- Upright between the two plates of a robot arm's pedestal.
- Datum: floor and pedestal axis. The foot plate's upper face is at 38.1 mm, the top plate's underside at 375.6 mm.
- Foot plate 460 mm square, with M16 anchors on a 416 mm square; each needs room for a 30 mm washer and a socket.
- Top plate 400 mm square; the arm bolts to it on a 250 mm square.
- Worst loads from the arm: 1.5 kN m tilting, 1.5 kN m twisting, 1.5 kN down.
- The arm reaches 1.1 m, and the pedestal may add no more than 0.05 mm of movement there.
- Indoors, with weld spatter; 60 a year.

Stiffness decides here, not strength. A 381 mm square tube with a 9.525 mm wall has a second moment of 3.2 × 10⁸ mm⁴. Tilting by 1.5 kN m over 337.5 mm turns its top by 7.5 × 10⁻⁶ rad, about 0.01 mm at 1.1 m, and twisting adds about 0.014 mm. The stress is about 1 MPa.

The outside size follows from the plates. It leaves a 9.5 mm ledge under the top plate for a fillet weld, and its rounded corners stay 32 mm from the anchors' centres, so washer and weld don't meet. The arm's bolts fall well inside the tube.

Mild steel tube would need only two square saw cuts, 337.5 mm apart, and welds to both plates, but 381 mm isn't a standard size of square tube, so the column can't be sawn from stock. It must instead be made from two channels, pressed from 9.525 mm mild steel plate with 19 mm outside corners, and joined by two continuous butt welds. That gives the same section and leaves both plates as they are. Four plates welded into a box would need four long seams.

The model, in CadQuery:

```python
"""Pedestal column, upright along Z on the pedestal's axis. Its lower end is z = 0, which is 38.1 mm above the floor."""

import cadquery as cq

PLATE_38 = 38.1

PEDESTAL_H = 400
PEDESTAL_TOP_T = 24.4

w, h, wall, length = 381, 381, 9.525, PEDESTAL_H - PLATE_38 - PEDESTAL_TOP_T

bore = (
    cq.Workplane("XY")
    .rect(w - 2 * wall, h - 2 * wall)
    .extrude(length)
    .edges("|Z")
    .fillet(wall)
)

result = (
    cq.Workplane("XY")
    .rect(w, h)
    .extrude(length)
    .edges("|Z")
    .fillet(2 * wall)
    .cut(bore)
)
```
